Between the steel stack of a 70 V motor stator and its copper end turns lies this insulator, one at each end of the stack. About the motor axis, the stack is 138 mm across, with 36 teeth 4.6 mm wide, slots that narrow between radius 66.8 and 67.7 mm to mouths of 2.6 mm, and a back iron out to radius 53.5 mm; each slot has a 0.2 mm liner. The coils start at radius 54.2 mm and stand 3.5 mm above the insulator, the metal carrier reaches radius 51.5 mm, and magnets sweep past at radius 69.5 mm. It must bear winding tension, varnish baking, water and chemicals. Make 40,000 a year.

Wire is pulled hard over the tooth ends, so the insulator needs stiffness, heat resistance and flame resistance. Glass-filled PBT of V0 grade gives these, and the flat shape moulds simply.

The plate is 1.2 mm thick and follows the stack. Its teeth are 5.0 mm wide: the 4.6 mm steel tooth plus a 0.2 mm liner on each side, so the wire turns over plastic and not over a steel edge. The outside radius is 68.7 mm, 0.3 mm inside the stack and 0.8 mm clear of the magnets.

A collar 3.5 mm high stands between radius 51.7 and 53.4 mm. It is as tall as the end turns and keeps them off the metal carrier. Its faces taper slightly so that it leaves the mould. The bore clears the carrier by at least 0.2 mm all round.

CAD program (FreeCAD, mm):

```python
"""End insulator."""

import math
import FreeCAD as App
import Part
from FreeCAD import Vector

SLOTS = 36
STATOR_D = 138
YOKE_R = 53.5
TOOTH_W = 4.6
SHOE_R = 66.8
SHOE_T = 1.3
SLOT_MOUTH = 2.6
LINER = 0.2
INSULATOR_T = 1.2
END_TURN = 3.5
SHOULDER_D = 103


def tan(degrees):
    return math.tan(math.radians(degrees))


def slot_outline(tooth, out=STATOR_D / 2 + 1):
    """One slot on the x axis, between teeth of that width; it runs out through its mouth."""
    flank = lambda x: x * tan(180 / SLOTS) - tooth / 2 / math.cos(math.pi / SLOTS)
    neck = STATOR_D / 2 - SHOE_T
    half = [(YOKE_R, flank(YOKE_R)), (SHOE_R, flank(SHOE_R)), (neck, SLOT_MOUTH / 2), (out, SLOT_MOUTH / 2)]
    return [*((x, -y) for x, y in half), *reversed(half)]


inner, outer = SHOULDER_D / 2 + 0.2, YOKE_R - 0.1

plate = Part.makeCylinder(STATOR_D / 2 - 0.3, INSULATOR_T)
plate = plate.cut(Part.makeCylinder(inner, INSULATOR_T + 2, Vector(0, 0, -1)))

points = [Vector(x, y, -1) for x, y in slot_outline(TOOTH_W + 2 * LINER)]
slot = Part.Face(Part.makePolygon(points + points[:1])).extrude(Vector(0, 0, INSULATOR_T + 2))
plate = plate.cut([slot.rotated(Vector(0, 0, 0), Vector(0, 0, 1), (k + 0.5) * 360 / SLOTS) for k in range(SLOTS)])

# a collar keeps the end turns off the carrier
base = Vector(0, 0, INSULATOR_T)
collar = Part.makeCone(outer, outer - 0.1, END_TURN, base).cut(Part.makeCone(inner, inner + 0.1, END_TURN, base))

result = plate.fuse(collar).removeSplitter()
Part.show(result)
```
